Needed: the fixed end stop for a lathe's travelling tailstock, one at each end of its travel, four a year.

It stands on a flat steel foot plate, to which it may be joined in any way. Measure from that plate's top and from the buffer's axis:
- a bought rubber buffer, 50 across and 50 long with an M10 stud 20 long, points along the bed with its axis 80 up;
- the guideway's edge runs 55 to one side of the axis;
- the tailstock's deck passes over at 120.

If the limit switch fails, the drive pushes with up to 26 kN until it trips. Slag and flux dust collect here.

The push acts 80 mm above the foot, so this is a short cantilever: 26 kN × 80 mm = 2.1 kN m. A solid bar 60 along the bed and 50 across has a section modulus of 30,000 mm³, which gives 69 MPa. S235 bears that with a margin of three.

I saw the bar to 105 mm and weld it upright on the plate. The height carries the buffer's full face, which ends at 105, and passes 15 under the deck. Being 50 wide, the block backs the buffer's whole width and stays 30 clear of the guideway.

The only machining is one M10 thread in a 50 mm wide face, the one that looks along the bed toward the tailstock, 80 up. It is 23 deep, so the 20 mm stud screws home and the buffer seats on the steel.

The model, in CadQuery:

```python
"""Tail stop block."""

import cadquery as cq

PITCH = {3: 0.5, 4: 0.7, 5: 0.8, 6: 1, 8: 1.25, 10: 1.5, 12: 1.75, 16: 2, 20: 2.5, 24: 3}  # ISO 261 coarse
PAD = (120, 500, 30)
SOLE = (500, 20)
SOLE_TOP = PAD[2] + SOLE[1]
BUFFER = (50, 50, 10, 20)
TAIL_STOP, TAIL_STOP_H, TAIL_BUFFER_AT = (60, 50), 105, (-605, 130)


def tapped(part, d, depth):
    """Blind threads, with the tap drill three pitches deeper."""
    return part.cboreHole(tap_drill(d), d, depth, depth + 3 * PITCH[d])


def tap_drill(d):
    return round(d - PITCH[d], 1)


block = cq.Workplane("XY").rect(*TAIL_STOP).extrude(TAIL_STOP_H)
block = tapped(
    block.faces(">X").workplane(origin=(0, 0, TAIL_BUFFER_AT[1] - SOLE_TOP)),
    BUFFER[2],
    BUFFER[3] + 3,
)

result = block
```
